When a tool changer's arm leaves its home position, this pin must block a plunger's rod so that the tool can't escape. Heights are along the pin's axis from its rest stop, positive toward the front.
- PTFE-lined bushes: 24 mm bore from 10 to 25, 8 mm bore from −7.5 to 0. A wiper for 8 mm ends at −13. The large bore may shrink by 0.025 mm.
- At home, a flat face on the drive stands at −16.5 and slides round on the pin's end. It has to press the pin in by 11 mm.
- The rod, 8 mm across, crosses at height 5.5. Its end is a blunt cone, 5° off flat, whose tip is 11.8 mm from the pin's axis when empty and 11.27 mm with a tool, and at home it must be free to come within 4.8 mm.
- Locked, there may be no play, with 0.3 mm of wear or tolerance either way. The rod pushes with 1,000 N.
- A spring, 9.2 mm inside, pushes the pin back from a closed cup in front. The cup is 24.5 mm wide inside up to a shoulder at 32.5, then 13 mm.
- Turning in its bore must not matter. Make 600 a year.

No play with varying sizes means a wedge. The lowest 10 mm of the head is a 5° cone that meets the rod 3.4 mm before the rest stop, which gives 0.3 mm of take-up either way. With friction on both sides of the head it locks itself from 0.045 on each. The bush's PTFE may give less, but greased steel gives about 0.1 on the cone, more than the 0.087 that both sides need together, so the small spring needn't resist the 1,000 N.

The pin is round all over, so it works at any angle. It is turned from 16MnCr5 and case hardened; feeler, cone and head are then ground in one holding, and the pin is blackened. The head is 23.93 mm across, so the bore can shrink without gripping it.

The feeler reaches to −27.5, so the drive's face presses it in by 11 mm. The head's underside then clears the rod by 1.5 mm, and the rod has room beside the 8 mm feeler. Its end is domed because the face slides on it. An 8.5 mm stem guides the spring, and two 3 mm holes through the head keep the cup from trapping air or coolant.

CAD program (build123d, mm):

```python
"""Lock pin."""

from math import radians, tan
from build123d import *

RUN_FIT = 0.04
LEAD_IN = 0.5
RAMP_L, RAMP_H = 2, 0.7  # leads a shank past a wiper's lip and into a lined bush
ROOT_R = 0.5  # inside corners of hardened pieces
VENT_D = 3
LOCK_D, LOCK_HEAD_L = 24, 20.5
LOCK_FIT = 0.07  # the large bore may shrink by up to 0.025
FEELER_D, FEELER_L, FEELER_DOME = 8, 27.5, 0.5  # the end that the drive presses; the rod has room beside it
STEM_D, STEM_L = 8.5, 14  # guides the spring
LOCK_VENTS = [(0, 8), (0, -8)]  # through the head, so that the cup traps neither air nor coolant
WEDGE_L, WEDGE_ANGLE = 10, 5  # the head's cone blocks the rod, and locks itself from a friction of 0.045
WEDGE_SLOPE = tan(radians(WEDGE_ANGLE))
LOCK_R, FEELER_R = (LOCK_D - LOCK_FIT) / 2, (FEELER_D - RUN_FIT) / 2
WEDGE_R = LOCK_R - WEDGE_L * WEDGE_SLOPE


def corners(sketch, *points):
    """The vertices of a sketch that lie nearest to these points."""
    return [sketch.vertices().sort_by_distance((*point, 0))[0] for point in points]


DOME_R = ((FEELER_R - RAMP_H) ** 2 + FEELER_DOME**2) / (2 * FEELER_DOME)

top, rim = LOCK_HEAD_L + STEM_L, (FEELER_R - RAMP_H, FEELER_DOME - FEELER_L)
with BuildPart() as pin:
    with BuildSketch(Plane.XZ) as half:
        with BuildLine():
            Polyline(rim, (FEELER_R, rim[1] + RAMP_L), (FEELER_R, 0), (WEDGE_R, 0), (LOCK_R, WEDGE_L), (LOCK_R, LOCK_HEAD_L),
                     (STEM_D / 2, LOCK_HEAD_L), (STEM_D / 2, top - 2 * LEAD_IN), (STEM_D / 2 - 2 * LEAD_IN, top), (0, top), (0, -FEELER_L))
            RadiusArc((0, -FEELER_L), rim, -DOME_R)
        make_face()
        chamfer(corners(half, (WEDGE_R, 0), (LOCK_R, LOCK_HEAD_L)), LEAD_IN)
        fillet(corners(half, (FEELER_R, 0), (STEM_D / 2, LOCK_HEAD_L)), ROOT_R)
    revolve(axis=Axis.Z)
    with Locations(*LOCK_VENTS):
        Hole(VENT_D / 2)

result = pin.part
```
